Two of these, one turned over, are the finger grips of small kitchen scissors, so 400,000 are needed a year. Measured from the pivot, with y towards the blades and z = 0 on the face where the blades slide, each holds a hardened steel tang that fills z = 0 to 1.4, enters at about x = 2 to 8, widens to x = 3 to 16 at y = -40.5, ends at y = -47.5 and has 2.5 mm holes at (6.5, -30) and (8.5, -37.5). The crossing blades need 15 mm of radius clear around the pivot, the closed pair must stop against each other at x = 0, and a finger opening of at least 35 x 17 mm, centred 64 to 82 mm from the pivot, has to take a 50 N squeeze and hot washing water.

A tang that widens inwards can't be pushed into a finished grip, so I mould ABS round it; the plastic fills both holes and locks it. The body is 7 mm thick and centred on z = 0. That leaves 2.1 mm of plastic over one face of the tang and 3.5 mm over the other, and lets the same shape serve both blades when turned over. The mould parts on the same plane, with 2 degrees of draft.

The finger opening is 41 x 19 mm with rounded edges, centred 68 mm from the pivot. The inner side stands back at x = 1, and only a nub reaches x = 0. It sits at y = -71.7, far enough out that a moulding error turns the blades little. Its 11.6 mm² tip sees 4 MPa at 50 N.

The bars round the opening are only about 4 mm wide. If the blades jam at 50 N, I estimate 36 MPa at their roots against about 40 MPa, so that needs a test.

The part in FreeCAD (millimetres):

```python
"""Handle. Moulded round a tang, which lies to one side of the middle: turned over, one shape serves both blades."""

import FreeCAD as App
import Part
from FreeCAD import Vector
from math import cos, radians, sin, tan

blade_t = 1.4  # ground on both faces from 1.6 strip
corner_r = 0.8
crotch = (2, -14.2)
shoulder = (7.3, 5.3)
tang = [(8.7, -26), (11, -33), (16.5, -41), (8, -42.5), (5, -47.5), (3, -47.5), (3, -21), (2.1, -18.5)]
anchors = [(6.5, -30), (8.5, -37.5)]  # holes that the handle's plastic fills
anchor_d = 2.5
handle_t = 7
draft = 2
gap = 2
front_y, front_angle, front_r = -18, 23, 0.5
outside = [(10.2, -12, 1.8), (10.9, -22, 1.8), (12.5, -29.5, 1.8), (16.5, -36.5, 1.8), (22.2, -43.7, 1.8),
           (26.9, -51, 2.1), (29.2, -62, 2.1), (27.7, -72.5, 2.1), (22.8, -83.3, 2.1), (16.1, -90.2, 2.3),
           (9.5, -92.5, 2.4), (3.7, -90.2, 2.4), (gap / 2, -83.5, 2.1)]
opening = [(14.3, -45.8, 5.5), (8.3, -48.6, 4.8), (6, -54.5, 2.8), (5.7, -63, 2.3), (5.5, -72, 2.2),
           (5.4, -80.5, 2.2), (6.8, -85.3, 2.4), (10.8, -87.2, 2.4), (15, -85.7, 2.3), (19.3, -81.2, 2.1),
           (23.3, -72.5, 2.1), (24.9, -64, 2.1), (23.9, -56, 2.1), (20.1, -49, 2.3)]
nub_y = -71.7  # closing stop
nub_tip, nub_root = (4.5, 3), (8.5, 5.5)  # length x thickness
grain_r, grain_depth, grain_pitch = 0.8, 0.1, 1
grain_end, smooth_band = -48, 1.5  # it runs out beside the loop, and keeps this far from the opening's rounding


def heading(angle):
    return Vector(cos(radians(angle)), sin(radians(angle)), 0)


def chord_params(points):
    params = [0.0]  # the spline runs by chord length
    for a, b in zip(points, points[1:]):
        params.append(params[-1] + (b - a).Length)
    return params


def open_spline(points):
    """Cubic spline with unit end derivatives, down at the front and up at the gap."""
    knots = chord_params(points)
    h = [b - a for a, b in zip(knots, knots[1:])]
    last = len(h)

    # derivatives at the points that keep the curvature continuous
    d = [heading(-87)] + [Vector()] * (last - 1) + [heading(90)]
    for _ in range(40):
        for i in range(1, last):
            chords = (points[i] - points[i - 1]) * (h[i] / h[i - 1]) + (points[i + 1] - points[i]) * (h[i - 1] / h[i])
            d[i] = (chords * 3 - d[i - 1] * h[i] - d[i + 1] * h[i - 1]) * (0.5 / (h[i - 1] + h[i]))

    poles = [points[0]]
    for i in range(last):
        a = points[i] + d[i] * (h[i] / 3)
        b = points[i + 1] - d[i + 1] * (h[i] / 3)
        before = h[i - 1] if i else 0
        poles.append(a - (b - a) * (before / h[i]))
    poles += [b, points[-1]]

    curve = Part.BSplineCurve()
    curve.buildFromPolesMultsKnots(poles, [4] + [1] * (last - 1) + [4], knots, False, 3)
    return curve.toShape()


def closed_spline(points):
    curve = Part.BSplineCurve()
    curve.interpolate(Points=points, PeriodicFlag=True)
    return curve.toShape()


def contours(rows, spline):
    """Points up the rounded, drafted edge of the handle; the plastic lies to the right of the rows."""
    corners = [Vector(x, y, 0) for x, y, _ in rows]
    curve = spline(corners)
    tangents = [curve.tangentAt(u) for u in chord_params(corners)]
    inward = [Vector(t.y, -t.x, 0) for t in tangents]
    angles = [radians(a) for a in range(0, 81, 16)]
    for a in angles:
        z = handle_t / 2 * sin(a) / sin(angles[-1])
        yield [Vector(x, y, z) + way * (w * (1 - cos(a)) + z * tan(radians(draft)))
               for (x, y, w), way in zip(rows, inward)]


def grain(face):
    """Staggered places on the flat of the neck."""
    steps = range(int(-grain_end / grain_pitch))
    spots = [Vector((i + j % 2 / 2) * grain_pitch, -j * grain_pitch, handle_t / 2) for i in steps for j in steps]
    rim, loop = sorted(face.Wires, key=lambda wire: wire.Length, reverse=True)

    def fits(p):
        spot = Part.Vertex(p)
        return (face.distToShape(spot)[0] < 1e-6 and rim.distToShape(spot)[0] > grain_pitch / 2
                and loop.distToShape(spot)[0] > smooth_band)

    return [p for p in spots if fits(p)]


def slot(x, length, thickness):
    """Upright slot outline across the stop nub."""
    r = thickness / 2
    s = length / 2 - r

    def at(y, z):
        return Vector(x, nub_y + y, z)

    return Part.Wire([
        Part.makeLine(at(-s, r), at(s, r)),
        Part.Arc(at(s, r), at(s + r, 0), at(s, -r)).toShape(),
        Part.makeLine(at(s, -r), at(-s, -r)),
        Part.Arc(at(-s, -r), at(-s - r, 0), at(-s, r)).toShape(),
    ])


def handle_body():
    outer = []
    for points in contours(outside, open_spline):
        corner = Vector(points[-1].x, points[0].y, points[0].z)
        outer.append(Part.Wire([
            open_spline(points),
            Part.makeLine(points[-1], corner),
            Part.makeLine(corner, points[0]),
        ]))
    inner = [Part.Wire([closed_spline(points)]) for points in contours(opening, closed_spline)]
    body = Part.makeLoft(outer, True, False, False, 8).cut(Part.makeLoft(inner, True, False, False, 8))

    along = heading(front_angle)
    normal = heading(front_angle - 90) - Vector(0, 0, tan(radians(draft)))
    normal.normalize()
    front = Part.makeBox(60, 60, 20, Vector(-30, -30, -20))
    front.Placement = App.Placement(
        Vector(gap / 2, front_y, 0), App.Rotation(along, normal.cross(along), normal, "ZXY")
    )
    body = body.cut(front)
    front_edges = [
        edge
        for face in body.Faces
        if isinstance(face.Surface, Part.Plane) and face.Surface.Axis.cross(normal).Length < 1e-4
        for edge in face.Edges
        if edge.CenterOfMass.z > 0.01
    ]
    body = body.makeFillet(front_r, front_edges)

    # only the low cap of the ball, so that neighbours stay apart
    ball = Part.makeSphere(grain_r, Vector(0, 0, grain_r - grain_depth), Vector(1, 0, 0))
    slab = Part.makeBox(2 * grain_r, 2 * grain_r, 2.5 * grain_depth, Vector(-grain_r, -grain_r, -2 * grain_depth))
    dimple = ball.common(slab).Solids[0]
    spots = grain(max(body.Faces, key=lambda face: face.CenterOfMass.z))
    body = body.cut([dimple.translated(p) for p in spots])
    body = body.fuse(body.mirror(Vector(0, 0, 0), Vector(0, 0, 1)))

    # stop nub
    nub = Part.makeLoft([slot(0, *nub_tip), slot(gap, *nub_root)], True)
    return body.fuse(nub)


outline = [Vector(x, y, 0) for x, y in [shoulder, *tang, crotch, shoulder]]
blade = Part.Face(Part.makePolygon(outline)).extrude(Vector(0, 0, blade_t))
blade = blade.makeFillet(corner_r, [edge for edge in blade.Edges if edge.BoundBox.ZLength > blade_t / 2])
blade = blade.cut([Part.makeCylinder(anchor_d / 2, blade_t + 2, Vector(x, y, -1)) for x, y in anchors])

handle = handle_body().cut(blade)

result = handle
Part.show(result)
```
